The left upper arm of our soccer robot shows bare metal, servo and wires, and the league wants limbs mainly black. Design its cover.

Heights are from the shoulder's roll axis, arm hanging.

- Shoulder: two plates, 24 mm wide, stand 19.75 mm in front of and behind the axis and end 23 mm down. Screw heads near the axis stand out to 22 mm.
- Inside the fork, a fixed servo's short end sweeps a 14 mm radius on the outer side as the arm lifts sideways by 90 degrees. The roof of its bracket, just above it, sweeps 16.8 mm.
- Wires leave on the inner side, down to 34 mm.
- Elbow, 90 mm down: the servo spans 12.75 mm outward and 13.25 mm inward. Its 16 mm horn and its bearing lie beyond, at the two sides. The arm is 20.5 mm deep there and ends 104 mm down.

The cover must come off for repairs and go back on. One a year, and a mirrored one for the right.

The arm is deep at the shoulder and slim at the elbow, so a straight sleeve would hang loose at the bottom. I taper it from 46 mm deep at the top to 20.5 mm at the lower end, 103 mm down. The cloth then runs from the lower edges of the shoulder plates straight to the elbow. Its width inside is 26.5 mm, which just takes the servo.

It is black fabric, 0.3 mm thick, cut flat and wrapped round the arm. The ends butt at the rear, where the seam can be opened for repairs; tape holds it.

Front and rear panels run the full length, but the sides are cut back where something moves. The outer side starts 12 mm down, where its corner is 17.9 mm from the axis: clear of the servo's 14 mm sweep, and 1.1 mm clear of the bracket's 16.8 mm. The inner side starts 36 mm down, below the wires. Both sides end 78 mm down, 4 mm above the elbow's horn.

The model, in build123d:

```python
"""Left arm cover."""

import math
from functools import cache
from build123d import *

LEG = 140  # longer than the cover; only makes the cuts run past its ends
ARM_W = 24
CLOTH, SEAM = 0.3, 0.3
ARM_COVER_W, ARM_COVER_TOP, ARM_COVER_END, ARM_COVER_D, ARM_COVER_R = 26.5, 4, -103, (46, 20.5), 2
ARM_COVER_OUTER, ARM_COVER_INNER, ARM_COVER_ELBOW = -12, -36, -78  # where its side walls end


def patch(u0, u1, v0, v1, r=0):
    """A rectangle by its edges."""
    with BuildSketch() as sketch:
        with Locations(((u0 + u1) / 2, (v0 + v1) / 2)):
            RectangleRounded(abs(u1 - u0), abs(v1 - v0), r) if r else Rectangle(abs(u1 - u0), abs(v1 - v0))
    return sketch.sketch


def outline(*points):
    """A polygon that faces up, whichever way round it is given."""
    turn = sum(a[0] * b[1] - a[1] * b[0] for a, b in zip(points, points[1:] + points[:1]))
    with BuildSketch() as sketch:
        Polygon(*(points if turn > 0 else points[::-1]), align=None)
    return sketch.sketch


def at_x(x):
    """A plane for (y, z) sketches that extrudes toward +x."""
    return Plane.YZ.offset(x)


def at_y(y):
    """A plane for (x, z) sketches that extrudes toward -y."""
    return Plane.XZ.offset(-y)


@cache
def make_left_arm_cover():
    """Tapers from the shoulder's fork to the elbow servo."""
    def core(grow):
        lean = math.hypot(1, (ARM_COVER_D[0] - ARM_COVER_D[1]) / 2 / (ARM_COVER_TOP - ARM_COVER_END))
        rows = [(z, d / 2 + grow * lean) for z, d in zip((ARM_COVER_TOP, ARM_COVER_END), ARM_COVER_D)]
        with BuildPart() as solid:
            with BuildSketch(at_x(0)):
                add(outline(*[(y, z) for z, y in rows], *[(-y, z) for z, y in rows[::-1]]))
            extrude(amount=ARM_COVER_W / 2 + grow, both=True)
            fillet(solid.edges().sort_by(SortBy.LENGTH)[-4:], ARM_COVER_R + grow)
        return solid.part

    side = ARM_COVER_W / 2 - ARM_COVER_R - 0.5
    with BuildPart() as part:
        add(core(CLOTH))
        add(core(0), mode=Mode.SUBTRACT)
        with BuildSketch(at_y(0)):
            add([patch(side, ARM_W, ARM_COVER_OUTER, LEG), patch(-ARM_W, -side, ARM_COVER_INNER, LEG)])
            add([patch(s * side, s * ARM_W, -LEG, ARM_COVER_ELBOW) for s in (-1, 1)])
        extrude(amount=ARM_COVER_D[0], both=True, mode=Mode.SUBTRACT)
        with BuildSketch(at_y(0)):
            Rectangle(SEAM, 2 * LEG)
        extrude(amount=-ARM_COVER_D[0], mode=Mode.SUBTRACT)
    return part.part


result = make_left_arm_cover()
```
